- Left wall of a rack for 25 wafer frames; 500 a year.
- Datum: x from the rack's centre plane, y rearward from its middle, z from the foot. Rack 276 deep, 205 high (mm).
- Frames: 1.2 thick, 276 wide; floors at z 12.5, pitch 6.34; side guide at x 139; 5 of support.
- Top bridge: end face x 131.4, z 194 to 205; M4 threads at y ±29.5, z 199.5.
- Foot bars: ends x 140.4, z 0.5 to 5.5; 18 wide at y −8, 12 wide at y 126; M3 screws from below at x 135.4, tips z 10.2.
- Stop strip: back x 131.4, y 79.1; M3 threads at z 14.9 and 160.7.
- Cover: 4 thick, edge x 138.4, underside z 182; clamped from above at x 135.9, y −114 and 120.
- Stacking at x 137.7, y 20: holds a 4.56 × 8 knurled shank on top, receives a 6 × 6 pin below.
- Carries 113 N; washed, dried at 70 °C.

All 25 slots run straight from front to back, so the plate is sawn from a grooved 6063-T6 extrusion, then milled to final size and anodised. Cutting the grooves from solid would turn a third of the block into chips.

Grooves 7.6 mm deep put the tooth tips at 131.4 mm and leave 5.6 mm under a frame that has slid fully to the other side. At 4.84 mm wide they leave teeth of 1.5 mm. Behind them stand 5 mm of metal: 3 mm for a sunk screw head, 2 mm under it. That makes the plate 12.6 mm thick.

The stop strip's screws lie on slot centre lines, so their 3.4 mm holes miss the teeth. The bar seats are 9 mm deep with relieved corners, so a square bar lies flat against their roofs. The threads above them end 0.8 mm below the first slot. A 5 mm bevel at the front leads frames in. The cover gets a 10 mm groove, crossed by its two clamping screws.

CAD program (FreeCAD, mm):

```python
"""Left plate."""

import FreeCAD as App
import Part
from FreeCAD import Vector
from math import radians, sqrt, tan

WIDTH, DEPTH, HEIGHT = 288, 276, 205
FRONT, REAR = -DEPTH / 2, DEPTH / 2
FRAME_R, SLOT_SPAN = 148, 278
SLOTS, PITCH, FIRST_SLOT = 25, 6.34, 12.5
SLOT_W, SLOT_DEPTH = 4.84, 7.6
SLOT_Z = [FIRST_SLOT + SLOT_W / 2 + i * PITCH for i in range(SLOTS)]
FLARE, FLARE_L = 0.2, 4  # each mouth opens up and down
INNER_X = SLOT_SPAN / 2 - SLOT_DEPTH
PLATE_T = WIDTH / 2 - INNER_X
LEAD_IN, FRONT_EASE, EDGE, CORNER_R = 5, 1.5, 0.5, 2
LEDGE_Z, COVER_GROOVE = 182, 10
M3, M3_CLEAR, M3_BORE = 3, 3.4, 6
M4_CLEAR = 4.5
M4_BORE = 8
SHELF = 0.8  # the least metal between a blind hole and a slot
BLIND_Z = FIRST_SLOT - SHELF
BRIDGE_T = 11
RIB_Y = 29.5
BRIDGE_Z = HEIGHT - BRIDGE_T
BRIDGE_SCREWS = [(y, BRIDGE_Z + BRIDGE_T / 2) for y in (-RIB_Y, RIB_Y)]
BRIDGE_HEAD_DEPTH = 4.4
MIDDLE_BAR, REAR_BAR, BAR_T = (-8, 18), (126, 12), 5
BARS = (MIDDLE_BAR, REAR_BAR)
BAR_Z, SEAT_DEPTH, SEAT_PLAY = 0.5, 9, 0.4
BAR_SCREW_X = 4
STOP_W = 10
STOP_T = 5
STOP_BEVEL, STOP_ANGLE = 3, 30
STOP_SIDE = STOP_T - STOP_BEVEL * tan(radians(STOP_ANGLE))
STOP_Y = sqrt(FRAME_R ** 2 - (INNER_X - STOP_SIDE) ** 2) + STOP_W / 2
STOP_SCREWS = [(STOP_Y, SLOT_Z[0]), (STOP_Y, SLOT_Z[-2])]
STOP_HEAD_DEPTH = 3
KEEPER_X = 4.5
KEEPER_LEFT = (-114, 120)
KEEPER_HEAD_DEPTH = 4.5
PIN_Y = 20
PIN_H = 6
SHANK_L = 8
PIN_SEAT = 4.5
PIN_SOCKET = 6.5

X, Z = Vector(1, 0, 0), Vector(0, 0, 1)


def prism(points, direction):
    return Part.Face(Part.makePolygon(points + points[:1])).extrude(direction)


def counterbore(point, direction, radius, bore_radius, head_depth, depth):
    hole = Part.makeCylinder(radius, depth, point, direction)
    return hole.fuse(Part.makeCylinder(bore_radius, head_depth, point, direction))


def left_outline():
    r = CORNER_R
    m = r * (1 - sqrt(0.5))  # from a side to the middle of the corner arc
    points = [Vector(0, y, z) for y, z in (
        (FRONT + r, 0), (REAR - r, 0), (REAR - m, m),
        (REAR, r), (REAR, HEIGHT - r), (REAR - m, HEIGHT - m),
        (REAR - r, HEIGHT), (FRONT + r, HEIGHT), (FRONT + m, HEIGHT - m),
        (FRONT, HEIGHT - r), (FRONT, r), (FRONT + m, m))]
    edges = []
    for i in range(0, 12, 3):
        start, end, middle = points[i:i + 3]
        edges.append(Part.LineSegment(start, end).toShape())
        edges.append(Part.Arc(end, middle, points[(i + 3) % 12]).toShape())
    return Part.Face(Part.Wire(edges))


def side_plate(outline, keepers):
    """The plate right-handed, mirrored at the end: the tips of the teeth lie at x = 0, 131.4 from the rack's centre plane."""
    plate = outline.extrude(X * PLATE_T)
    plate = plate.makeChamfer(EDGE, [e for e in plate.Edges if e.CenterOfMass.x > PLATE_T - 0.01])

    # lead-in and eased outer corner
    plate = plate.cut(prism([Vector(0, FRONT, 0), Vector(LEAD_IN, FRONT, 0),
                             Vector(0, FRONT + LEAD_IN, 0)], Z * HEIGHT))
    plate = plate.cut(prism([Vector(PLATE_T, FRONT, 0), Vector(PLATE_T, FRONT + FRONT_EASE, 0),
                             Vector(PLATE_T - FRONT_EASE, FRONT, 0)], Z * HEIGHT))

    # frame slots and cover groove
    half = SLOT_W / 2
    slot = prism([Vector(0, FRONT, -half - FLARE), Vector(0, FRONT + FLARE_L, -half),
                  Vector(0, REAR, -half), Vector(0, REAR, half),
                  Vector(0, FRONT + FLARE_L, half), Vector(0, FRONT, half + FLARE)], X * SLOT_DEPTH)
    cuts = [slot.translated(Vector(0, 0, z)) for z in SLOT_Z]
    cuts.append(Part.makeBox(SLOT_DEPTH, DEPTH, COVER_GROOVE, Vector(0, FRONT, LEDGE_Z)))
    plate = plate.cut(cuts)

    # bar seats with drilled corners
    for y, width in BARS:
        seat_w, top = width + 2 * SEAT_PLAY, BAR_Z + BAR_T
        seat = Part.makeBox(SEAT_DEPTH, seat_w, top, Vector(0, y - seat_w / 2, 0))
        corners = [Part.makeCylinder(M3_CLEAR / 2, SEAT_DEPTH, Vector(0, y + side * seat_w / 2, top), X)
                   for side in (-1, 1)]
        plate = plate.cut(seat.multiFuse(corners).removeSplitter())

    holes = []
    for y, z in BRIDGE_SCREWS:
        holes.append(counterbore(Vector(PLATE_T, y, z), -X, M4_CLEAR / 2, M4_BORE / 2,
                                 BRIDGE_HEAD_DEPTH, PLATE_T + 1))
    for y, z in STOP_SCREWS:
        holes.append(counterbore(Vector(PLATE_T, y, z), -X, M3_CLEAR / 2, M3_BORE / 2,
                                 STOP_HEAD_DEPTH, PLATE_T + 1))
    for y in keepers:
        holes.append(counterbore(Vector(KEEPER_X, y, HEIGHT), -Z, M3 / 2, M3_BORE / 2,
                                 KEEPER_HEAD_DEPTH, HEIGHT - LEDGE_Z - COVER_GROOVE))
    for y, _ in BARS:
        holes.append(Part.makeCylinder(M3 / 2, BLIND_Z, Vector(BAR_SCREW_X, y, 0)))
    holes.append(Part.makeCylinder(PIN_SEAT / 2, SHANK_L + 1, Vector(PLATE_T / 2, PIN_Y, HEIGHT), -Z))
    # socket for stacking
    holes.append(Part.makeCylinder(PIN_SOCKET / 2, PIN_H + 1, Vector(PLATE_T / 2, PIN_Y, 0)))
    for hole in holes:
        plate = plate.cut(hole)
    return plate.removeSplitter()


result = side_plate(left_outline(), KEEPER_LEFT).mirror(Vector(0, 0, 0), X)
Part.show(result)
```
